Tools for our small robot drop through its platform and hang by a flange. Design the ring that the flange rests on. We need a single one.

It lies on the platform's flat face. From that face a 49.9 mm spigot stands up 9 mm in the centre, and a 3 mm dowel stands up 5.5 mm at (-30, 0). Four M3 x 25 screws must enter from your part's free side, on a 60 mm circle at 22.5° and every 90° on (anticlockwise, seen from the platform). They pass 13 mm of platform and then need 6 to 8 mm of thread in the piece beyond.

The tool's flange is 70 mm across and flat. It has four M3 screws on a 60 mm circle at 45° and every 90° on, and a 3 mm pin at (30, 0). It must rest on your part alone. Tool and load weigh 0.5 kg. Wrist blocks begin 44 mm from the centre.

The flange needs a flat seat that nothing else touches. The spigot stands 9 mm high, so the collar is 10 mm thick and its free face is 1 mm clear of it.

I turn it from hollow PVC bar: 70 mm outside to match the flange, which leaves 9 mm to the wrist blocks, and a 50 mm bore that centres it on the spigot. PVC is light and ample for 5 N of weight, which presses the collar on the platform.

The fixing screws' heads are sunk in 6 mm counterbores, 4.5 deep, below the flange. From there a 25 mm screw passes 5.5 mm of collar and 13 of platform, and has 6.5 left for its thread. On the 60 mm circle each counterbore keeps 2 mm of wall on either side.

The tool's four M3 threads run the full 10 mm. The dowel's hole and the tool's holes are milled in one set-up, so the tool's angle follows the platform's.

The part in CadQuery (millimetres):

```python
"""Collar. Centred by the spigot and clocked by the platform's dowel; its free face, z = 0, takes the tool's flange."""

import math
import cadquery as cq

CLEAR = {2.5: 2.9, 3: 3.4, 4: 4.5, 5: 5.5}
EDGE = 0.3  # lead-in and edge break
RING_HUB_D = 70
COLLAR_H = 10
SPIGOT_D = 50
RING_PCD = 60
RING_SCREWS = 4
RING_HEAD_D = 6
RING_HEAD_DEPTH = 4.5
KEY_D = 3
TOOL_SCREWS, TOOL_PIN_D = 4, 3  # a tool passes through the collar and hangs on it by its flange: M3 screws, and a pin on +x


def sin(degrees):
    return math.sin(math.radians(degrees))


def cos(degrees):
    return math.cos(math.radians(degrees))


TOOL_HOLES = [(RING_PCD / 2 * cos(a), RING_PCD / 2 * sin(a)) for a in range(180 // TOOL_SCREWS, 360, 360 // TOOL_SCREWS)]
RING_HOLES = [(RING_PCD / 2 * cos(a), RING_PCD / 2 * sin(a)) for a in (360 / RING_SCREWS * (n + 0.25) for n in range(RING_SCREWS))]
TOOL_PIN_AT = (RING_PCD / 2, 0)
KEY_AT = (-RING_PCD / 2, 0)

collar = (
    cq.Workplane("XY")
    .circle(RING_HUB_D / 2)
    .circle(SPIGOT_D / 2)
    .extrude(COLLAR_H)
    .edges("%CIRCLE")
    .chamfer(EDGE)
)
collar = collar.pushPoints([KEY_AT]).circle(KEY_D / 2).cutBlind(COLLAR_H)
collar = collar.pushPoints([TOOL_PIN_AT]).circle(TOOL_PIN_D / 2).cutBlind(COLLAR_H)
collar = collar.edges(cq.selectors.NearestToPointSelector((*TOOL_PIN_AT, 0))).chamfer(EDGE)
collar = collar.pushPoints(RING_HOLES).circle(CLEAR[3] / 2).cutBlind(COLLAR_H)
collar = collar.pushPoints(RING_HOLES).circle(RING_HEAD_D / 2).cutBlind(RING_HEAD_DEPTH)
collar = collar.pushPoints(TOOL_HOLES).circle(3 / 2).cutBlind(COLLAR_H)

result = collar
```
